Please design the coupling between a robot's lifting shaft and the arm that it moves. It must come off in the field with one tool, and may not slip or rattle.

Origin: shaft axis, on the arm's face; x along the arm. The shaft is 17 across, with a 5 x 5 x 16 round-ended key that stands 2 proud on the arm's side and runs from 2.5 to 18.5 from the arm's face, toward the side plate. The arm is 26 high and starts at x 16. It has M4 threads at (24, 7.5) and (48, -7.5), and 4 mm dowels at (24, -7.5) and (48, 7.5).

A side plate turns past, 20.2 from the arm's face. Further than 32 from the axis, screw heads on a fixed leg come within 15 of that face.

The torque reaches 40 N m, either way, in dust and wet. 40 a year.

Key and clamp share the work: the key carries the torque if the clamp slips, and the clamp takes out the key's play. If the key had to carry it all, 40 N m would press 4.7 kN on 11 x 1.84 mm, allowing for the key's chamfer, or about 230 MPa. The handle is therefore C45, milled from solid, with a broached keyway. The 1.5 slit is cut last, after the bore and keyway.

Round the shaft it is 19 thick, which leaves 1.2 to the plate and covers the whole key. One M6 screw across the slit, 16 from the axis, closes the clamp. Its rounded corners reach 25 from the axis, short of the leg.

From x 17 the handle thins to a 10 mm tongue, which passes the leg's screw heads by 5. Two M4 screws, sunk 4.4, hold it to the arm. The dowels stand 28 apart and take about 1.4 kN each.

CAD program (build123d, mm):

```python
"""Link handle."""

import math
from functools import cache
from build123d import *

BEARINGS = {6803: (17, 26, 5, 19.9), 6802: (15, 24, 5, 17.9), 6901: (12, 24, 6, 15.8), 6804: (20, 32, 7, 23.9), 6704: (20, 27, 4, 22.2)}
B6803, B6802, B6901, B6804, B6704 = BEARINGS.values()
PITCH_KEY = (5, 28)
PITCH_KEY_TOP = 10.8
DOWEL_D = 4
DOWEL_FREE = DOWEL_D + 0.02
ARM_H = 26
HANDLE_R, HANDLE_T, HANDLE_L, TONGUE_T, TONGUE_FROM = 15, 19, 55, 10, 17
CLAMP_L, CLAMP_H, CLAMP_X, CLAMP_ROOM_D, SLIT, SPOT_FACE = 23, 22, 16, 11, 1.5, 1  # its M6 grips the shaft with 70 N m
HEAD_ROOM_D, HEAD_ROOM_DEEP = 8, 4.4
HANDLE_SCREWS, HANDLE_DOWELS = [(24, 7.5), (48, -7.5)], [(24, -7.5), (48, 7.5)]
HANDLE_BORE = B6803[0] + 0.02
CLEAR = {3: 3.4, 4: 4.5, 5: 5.5, 6: 6.6}
LEAD_IN = 0.4
UP = (Align.CENTER, Align.CENTER, Align.MIN)
DOWN = (Align.CENTER, Align.CENTER, Align.MAX)


def rims(builder, d, z):
    """The round edges of that diameter at that height."""
    return builder.edges().filter_by(GeomType.CIRCLE).filter_by(lambda edge: abs(2 * edge.radius - d) + abs(edge.arc_center.Z - z) < 0.001)


def on(plane, points):
    """Places on a plane, for holes and screws."""
    return [plane.location * Pos(*point) for point in points]


@cache
def make_link_handle():
    # Keyed and clamped on the pitch shaft; z = 0 lies on the arm, x points along it
    with BuildPart() as handle:
        with BuildSketch() as plan:
            Circle(HANDLE_R)
            Rectangle(HANDLE_L, ARM_H, align=(Align.MIN, Align.CENTER))
            Rectangle(CLAMP_L, CLAMP_H, align=(Align.MAX, Align.CENTER))
            fillet(plan.vertices().filter_by(lambda v: abs(v.Y) > 1 and math.hypot(v.X, v.Y) < HANDLE_R + 0.1), 5)
            fillet(plan.vertices().filter_by(lambda v: v.X in (HANDLE_L, -CLAMP_L)), 2)
            Circle(HANDLE_BORE / 2, mode=Mode.SUBTRACT)
        extrude(amount=HANDLE_T)
        chamfer(rims(handle, HANDLE_BORE, HANDLE_T), LEAD_IN)
        with BuildSketch():
            Rectangle(PITCH_KEY_TOP, PITCH_KEY[0], align=(Align.MIN, Align.CENTER))
            Rectangle(CLAMP_L, SLIT, align=(Align.MAX, Align.CENTER))
        extrude(amount=HANDLE_T, mode=Mode.SUBTRACT)
        with Locations((TONGUE_FROM, 0, TONGUE_T)):  # clears the control box's leg
            Box(HANDLE_L, 2 * ARM_H, HANDLE_T, align=(Align.MIN, Align.CENTER, Align.MIN), mode=Mode.SUBTRACT)
        with Locations(on(Plane.XY.offset(TONGUE_T), HANDLE_SCREWS)):
            CounterBoreHole(CLEAR[4] / 2, HEAD_ROOM_D / 2, HEAD_ROOM_DEEP)
        with Locations(HANDLE_DOWELS):
            Hole(DOWEL_FREE / 2)
        with Locations(Pos(-CLAMP_X, 0, HANDLE_T / 2) * Rot(-90, 0, 0)):
            Cylinder(CLEAR[6] / 2, CLAMP_H, align=UP, mode=Mode.SUBTRACT)
            Cylinder(6 / 2, CLAMP_H, align=DOWN, mode=Mode.SUBTRACT)  # M6
            with Locations((0, 0, CLAMP_H / 2 - SPOT_FACE)):
                Cylinder(CLAMP_ROOM_D / 2, CLAMP_H, align=UP, mode=Mode.SUBTRACT)
    return handle.part


result = make_link_handle()
```
